Design the outer cover for the left shoulder of a floor-standing robot. Behind it the cable harness loops from the turret into the swinging arm.

Datum: x forward from the base axis, y outward from the centre plane, z up from the floor, in mm.
- It closes a flat machined face at y = 104, which can be tapped. The face runs from about x = −75 to 80 at z = 274 up to a rounded top, about 93 in radius round the shoulder axis (x = 50, z = 475).
- A rubber gasket 1 mm thick lies between them and is to be squeezed to 0.8.
- The harness loop stands out to y = 139 near the shoulder axis and must not rub.
- Below z = 274 the turret's own wall carries on. The surfaces should run into each other, without the cover bearing on the turret's ledge.
- It keeps out dust and light splashes, takes knocks, and comes off for harness repairs.
- 300 a year.

A harness that reaches y = 139 needs a deep bulge, not a flat lid. The outside swells to about y = 150. With a 5 mm wall, some 6 mm stays free over the loop.

The shape curves both ways and has to continue the turret's surface, so I sand cast it in A356. A wall of 5 mm casts reliably and stands up to knocks. Only the seat, the foot and the screw holes are milled.

Seven M4 screws round the edge squeeze the gasket. They pass through drafted bosses that start at 14.5 mm across. Each head is sunk to a seat 7.2 mm above the gasket face, so the screws can be short, 16 mm, although the cover is deep.

The foot is cut at z = 274.5. This leaves a 0.5 mm seam over the turret's ledge, so the cover bears on its gasket alone.

CAD program (build123d, mm):

```python
"""Turret cover."""

import math
from bisect import bisect
from functools import cache
from itertools import accumulate
from typing import NamedTuple
from build123d import *

SEAM = 245  # height of the J1 seam
J2 = (50, 475)  # shoulder axis, in front of J1 and above the floor
CENTRE = (0, 0)
STOCK = 2.5  # left on cast faces that are machined
RAW = 5  # no cast face stands further than this over its machined one
DRAFT = math.tan(math.radians(1))
FOOT_GAP = 0.5  # the seam between the cover's foot and the turret's ledge
SQUEEZED = 0.8
PITCH = {3: 0.5, 4: 0.7, 5: 0.8, 6: 1, 8: 1.25, 10: 1, 12: 1.5, 16: 1.5}  # fine from M10 up
CLEARANCE = {3: 3.4, 4: 4.5, 5: 5.5, 6: 6.6, 8: 9, 12: 13.5}
COUNTERBORE = {3: 6.2, 4: 8, 5: 9.5, 6: 11, 8: 15}
UNIT = {"X": Vector(1, 0, 0), "Y": Vector(0, 1, 0), "Z": Vector(0, 0, 1)}


def level(axis, at):
    """The sketch plane square to an axis. Its coordinates are (y, z) on X, (x, z) on Y and (x, y) on Z."""
    return {"X": Plane.YZ.offset(at), "Y": Plane.XZ.offset(-at), "Z": Plane.XY.offset(at)}[axis]


def point(axis, p, at):
    return level(axis, at).from_local_coords(p)


def sign(way):
    return 1 if way[0] == "+" else -1


def mount(way, p, at):
    """Places a piece whose own z runs the given way ("+Y", "-X", ...) through the point p of a sketch plane."""
    return Location(Plane(point(way[1], p, at), level(way[1], 0).x_dir, UNIT[way[1]] * sign(way)))


def polar(radius, angle, centre=CENTRE):
    return centre[0] + radius * math.cos(math.radians(angle)), centre[1] + radius * math.sin(math.radians(angle))


def frame(u0, u1, v0, v1, r):
    """A rectangle with round corners, as an outline."""
    return [(u0 + r, v0 + r, r), (u1 - r, v0 + r, r), (u1 - r, v1 - r, r), (u0 + r, v1 - r, r)]


def tangents(outline, inset=0):
    """An outline is a string drawn anticlockwise round circles (u, v, r); r < 0 is a hollow, r = 0 a corner. Gives each circle with the angles at which the string meets and leaves it."""
    circles = [(u, v, r - inset) for u, v, r in outline]
    normals = [math.degrees(math.atan2(b[1] - a[1], b[0] - a[0]) - math.acos((a[2] - b[2]) / math.dist(a[:2], b[:2]))) for a, b in zip(circles, circles[1:] + circles[:1])]
    return [(c, normals[k - 1], normals[k]) for k, c in enumerate(circles)]


def wrap(outline, inset=0):
    """The sketch of an outline, drawn in by inset."""
    with BuildSketch() as sketch:
        if len(outline) == 1:
            with Locations(outline[0][:2]):
                Circle(outline[0][2] - inset)
        else:
            bends = tangents(outline, inset)
            with BuildLine():
                for ((u, v, r), meets, leaves), ((u1, v1, r1), _, _) in zip(bends, bends[1:] + bends[:1]):
                    sweep = (leaves - meets) % 360 if r > 0 else -((meets - leaves) % 360)
                    if r:
                        ThreePointArc(*(polar(r, meets + sweep * k / 2, (u, v)) for k in range(3)))
                    Line(polar(r, leaves, (u, v)), polar(r1, leaves, (u1, v1)))
            make_face()
    return sketch.sketch


def pad(axis, outline, a, b, inset=0, mode=Mode.ADD):
    """Extrudes an outline from a to b along an axis."""
    extrude(level(axis, min(a, b)) * wrap(outline, inset), abs(b - a), dir=UNIT[axis], mode=mode)


def tiers(axis, outline, steps, mode=Mode.ADD):
    """Lofts an outline through steps (place along the axis, inset), with straight flanks between them."""
    loft([level(axis, at) * wrap(outline, inset).face() for at, inset in steps], ruled=True, mode=mode)


def drafted(*places):
    """Steps for a wall that leans in from the parting plane at 0."""
    return [(at, abs(at) * DRAFT) for at in places]


def turned(profile):
    """A body of revolution about z, from corners (radius, z) or (radius, z, rounding)."""
    with BuildPart() as body:
        with BuildSketch(Plane.XZ) as half:
            with BuildLine():
                Polyline([p[:2] for p in profile], close=True)
            make_face()
            for r, z, *rounding in profile:
                if rounding:
                    fillet(half.vertices().sort_by_distance((r, z, 0))[0], rounding[0])
        revolve(axis=Axis.Z)
    return body.part


def half_section(width, low, high, mid, n_low, n_high):
    """One side of a section, from its top over its widest place to its bottom. n: 2 an ellipse, 5 nearly square; full sections lean in from the parting plane."""
    fine = []
    for k in range(801):
        turn = math.pi * k / 800
        reach, n = (high - mid, n_high) if k <= 400 else (low - mid, n_low)
        u = width * abs(math.sin(turn)) ** (2 / n) if 0 < k < 800 else 0
        fine.append(Vector(u, mid + (reach - math.copysign(u * DRAFT * min(n - 2, 1), reach)) * abs(math.cos(turn)) ** (2 / n)))
    points = []
    for quarter in (fine[:401], fine[400:]):
        run = [0, *accumulate((b - a).length for a, b in zip(quarter, quarter[1:]))]
        for s in (run[-1] * k / 8 for k in range(8)):
            i = bisect(run, s) - 1
            points.append(quarter[i] + (quarter[i + 1] - quarter[i]) * ((s - run[i]) / (run[i + 1] - run[i])))
    points.append(fine[-1])
    ways = [Vector(1, -DRAFT * min(n_high - 2, 1)) * (points[1] - points[0]).length, Vector(-1, -DRAFT * min(n_low - 2, 1)) * (points[-1] - points[-2]).length]
    return Edge.make_spline(points, ways, parameters=list(range(17)), scale=False)


def even(rows, step):
    """Rows at even steps, on curves that pass through the given ones and never overshoot them."""
    steps = [math.hypot(b[0] - a[0], max(abs(v - u) for u, v in zip(a[1:4], b[1:4]))) for a, b in zip(rows, rows[1:])]
    rates = [[(v - u) / h for u, v in zip(a, b)] for a, b, h in zip(rows, rows[1:], steps)]
    slopes = [rates[0], *([2 * p * q / (p + q) if p * q > 0 else 0 for p, q in zip(a, b)] for a, b in zip(rates, rates[1:])), rates[-1]]
    out, count = [], round(sum(steps) / step) + 1
    for i in range(count):
        s, k = i * sum(steps) / (count - 1), 0
        while k < len(steps) - 1 and s > steps[k]:
            s, k = s - steps[k], k + 1
        t, h = s / steps[k], steps[k]
        out.append([(1 + 2 * t) * (1 - t) ** 2 * a + t * (1 - t) ** 2 * h * p + t * t * (3 - 2 * t) * b + t * t * (t - 1) * h * q for a, b, p, q in zip(rows[k], rows[k + 1], slopes[k], slopes[k + 1])])
    return out


def hull(axis, rows, wall=0, step=25):
    """A smooth solid along X or Z through rows (place, half width in y, low, high, widest at, n low, n high); with wall, the room inside it."""
    rows, wires = even(rows, step), []
    for k, (at, *sizes) in enumerate(rows):
        before, after = rows[max(k - 1, 0)], rows[min(k + 1, len(rows) - 1)]
        for i, inward in enumerate((-1, 1, -1)):
            sizes[i] += inward * wall * math.hypot(1, (after[i + 1] - before[i + 1]) / (after[0] - before[0]))
        side = half_section(*sizes)
        plane = Plane.YZ.offset(at) if axis == "X" else Plane((0, 0, at), (0, -1, 0), (0, 0, 1))
        wires.append(plane * Wire([side, side.rotate(Axis.Y, 180)]))
    return Solid.make_loft(wires)


def cones(axis, points, d, a, b, mode=Mode.ADD):
    """Drafted bosses that are d across at a and grow toward b."""
    with Locations(*(mount(("+" if b > a else "-") + axis, p, (a + b) / 2) for p in points)):
        Cone(d / 2, d / 2 + 2 * DRAFT * abs(b - a), abs(b - a), mode=mode)


class Cut(NamedTuple):
    """A machined feature. The tool comes from the side `way` and cuts from `top` down to `floor`.
    face, pocket: `where` is an outline. bore, spigot, drill, flat (a counterbore), ream, tap, groove, ring (for an O-ring), backface (seats behind a wall, cut through its bore): it is a list of centres."""

    kind: str
    way: str
    where: list
    top: float
    floor: float
    d: float = 0
    lead: float = 0  # chamfer at the top of a bore or spigot
    outer: float = 0  # how far round a spigot the face is cleared; the diameter on which a groove runs
    arc: tuple = ()  # a groove's angles

    def below(self, depth):
        return self.floor - sign(self.way) * depth

    @property
    def pilot(self):
        """Diameter and floor of the hole that is drilled for a tap or reamer."""
        return (round(self.d - PITCH[self.d], 2), self.below(1.5 * PITCH[self.d] + 0.3)) if self.kind == "tap" else (round(self.d - 0.2, 1), self.below(0.6))


def through(way, points, d, top, end):
    return Cut("drill", way, points, top, end - sign(way) * 0.5, d)


def tapped(way, points, size, top, end):
    """A thread through a wall that ends at `end`."""
    return Cut("tap", way, points, top, end - sign(way) * (2 * PITCH[size] + 0.1), size)


def machine(cuts):
    """Takes the machined features out of the body."""
    for cut in cuts:
        axis, up, r = cut.way[1], sign(cut.way), cut.d / 2
        if cut.kind in ("face", "pocket"):
            pad(axis, cut.where, cut.floor, cut.top, mode=Mode.SUBTRACT)
        elif cut.kind == "backface":
            for p in cut.where:
                pad(axis, [(*CENTRE, r), (*p, r)], cut.floor, cut.top, mode=Mode.SUBTRACT)
        elif cut.kind == "groove":
            with BuildSketch(level(axis, cut.floor)) as track:
                SlotArc(Edge.make_three_point_arc(*(polar(cut.outer / 2, a, cut.where[0]) for a in (cut.arc[0], sum(cut.arc) / 2, cut.arc[1]))), cut.d)
            extrude(track.sketch, abs(cut.top - cut.floor), dir=UNIT[axis] * up, mode=Mode.SUBTRACT)
        else:
            top, depth = abs(cut.top - cut.floor), 0
            if cut.kind == "ring":
                profile = [(cut.outer / 2 - r, 0), (cut.outer / 2 + r, 0), (cut.outer / 2 + r, top), (cut.outer / 2 - r, top)]
            elif cut.kind == "spigot":
                profile = [(r, 0), (cut.outer / 2, 0), (cut.outer / 2, top + 1), (r - cut.lead - 1, top + 1), (r, top - cut.lead)]
            elif cut.kind in ("tap", "ream"):
                d, depth = cut.pilot[0], abs(cut.pilot[1] - cut.floor)
                profile = [(0, -depth), (d / 2, -depth), (d / 2, 0), (r, 0), (r, top + 0.1), (0, top + 0.1)]
            elif cut.lead:
                profile = [(0, 0), (r, 0), (r, top - cut.lead), (r + cut.lead + 0.1, top + 0.1), (0, top + 0.1)]
            else:
                profile = [(0, 0), (r, 0), (r, top), (0, top)]
            tool = turned(profile)
            with Locations(*(mount(cut.way, p, cut.floor) for p in cut.where)):
                add(tool, mode=Mode.SUBTRACT)


class Screws(NamedTuple):
    """A set of ISO 4762 screws. The heads look the given way and bear at `seat`; the threaded piece begins at `face`."""

    way: str
    points: list
    size: int
    length: int
    seat: float
    face: float

    @property
    def back(self):
        return ("-" if self.way[0] == "+" else "+") + self.way[1]

    def clear(self, from_behind=False):
        d = CLEARANCE[self.size]
        return through(self.back, self.points, d, self.face, self.seat) if from_behind else through(self.way, self.points, d, self.seat, self.face)

    def sunk(self, top, d=0):
        return Cut("flat", self.way, self.points, top, self.seat, d or COUNTERBORE[self.size])

    def blind(self):
        return Cut("tap", self.way, self.points, self.face, self.seat - sign(self.way) * (self.length + 1.6 * PITCH[self.size]), self.size)

    def through(self, end, from_behind=False):
        return tapped(self.back, self.points, self.size, end, self.face) if from_behind else tapped(self.way, self.points, self.size, self.face, end)

    def places(self):
        return [mount(self.way, p, self.seat) for p in self.points]

    def mirrored(self):
        return self._replace(way=self.back, seat=-self.seat, face=-self.face)


def casting(outside, core, cuts):
    """A casting is its outside, less its core, and then machined."""
    with BuildPart() as part:
        add(outside)
        add(core, mode=Mode.SUBTRACT)
        machine(cuts)
    return part.part


WALL = 6
DRUM = (118, 127)  # radius of the robot's round base, at its bottom and at the J1 seam
SKIRT_Z = SEAM + 0.5
WEAR_SLEEVE = (215, 220, 18)
SPIGOT_Z = SKIRT_Z - WEAR_SLEEVE[2] - 2
TURRET_ROWS = [(SPIGOT_Z - 6, 127, -127, 127, 0, 2, 2), (SKIRT_Z, 127, -127, 127, 0, 2, 2), (274, 128, -127, 134, 2, 2.05, 2.1), (305, 131, -126, 150, 9, 2.2, 2.35), (375, 140, -119, 200, 30, 2.6, 2.7),
               (475, 150, -102, 240, 50, 3.2, 3.2), (530, 148, -102, 240, 52, 3.3, 3.3), (576, 142, -102, 240, 52, 3.3, 3.3)]
HUB_R = 94
TURRET_SIDE = [(-140, 210, 10), (150, 210, 10), (152, 243, 10), (146, 301, -42), (*J2, HUB_R + 1), (-138, 285, 10)]
TURRET_EDGE = 10
TURRET_LEDGE = 274
TURRET_COVER_Y = 104
TURRET_COVER_SCREWS = Screws("+Y", [(38, 284), (110, 365), (133, 456), (57, 559), (-26, 512), (-72, 400), (-38, 284)], 4, 16, TURRET_COVER_Y + 8, TURRET_COVER_Y)


@cache
def turret_skin(wall=0):
    with BuildPart() as skin:
        add(hull("Z", TURRET_ROWS, wall))
        tiers("Y", TURRET_SIDE, [(at, inset + wall) for at, inset in drafted(-160, 0, 160)], Mode.INTERSECT)
        flanks = skin.faces().sort_by(SortBy.AREA)[-2:]
        fillet([e for flank in flanks for e in flank.edges() if e.center().Z > SEAM and abs(e.center().Y) > 1], TURRET_EDGE - wall)
    return skin.part


def above_ledge(rise, a, b):
    """Trims the body to what stands on the turret's ledge between two planes of y, with a drafted foot."""
    z = TURRET_LEDGE + rise
    pad("X", [(a, z, 0), (b, z + (b - a) * DRAFT, 0), (b, 600, 0), (a, 600, 0)], -170, 170, mode=Mode.INTERSECT)


def foot_cut(way, a, b):
    return Cut("pocket", way, frame(-135, 135, TURRET_LEDGE - 24, TURRET_LEDGE + FOOT_GAP, 10.5), a, b)


COVER_WALL = 4
TURRET_COVER_FACE = TURRET_COVER_Y + SQUEEZED


@cache
def turret_cover_outside():
    with BuildPart() as cover:
        add(turret_skin())
        above_ledge(-STOCK, TURRET_COVER_FACE - STOCK, 160)
    return cover.part


@cache
def turret_cover_core():
    with BuildPart() as room:
        add(turret_skin(COVER_WALL + 1))
        above_ledge(WALL, TURRET_COVER_Y - RAW, 160)
        cones("Y", TURRET_COVER_SCREWS.points, 14, TURRET_COVER_Y - RAW - 1, 155, Mode.SUBTRACT)
    return room.part


TURRET_COVER_CUTS = [
    Cut("face", "-Y", frame(-120, 160, 260, 580, 0), TURRET_COVER_FACE - STOCK - 1, TURRET_COVER_FACE),
    foot_cut("-Y", TURRET_COVER_FACE, DRUM[1] + 3),
    TURRET_COVER_SCREWS.sunk(152),
    TURRET_COVER_SCREWS.clear(from_behind=True),
]


@cache
def make_turret_cover():
    return casting(turret_cover_outside(), turret_cover_core(), TURRET_COVER_CUTS)


result = make_turret_cover()
```
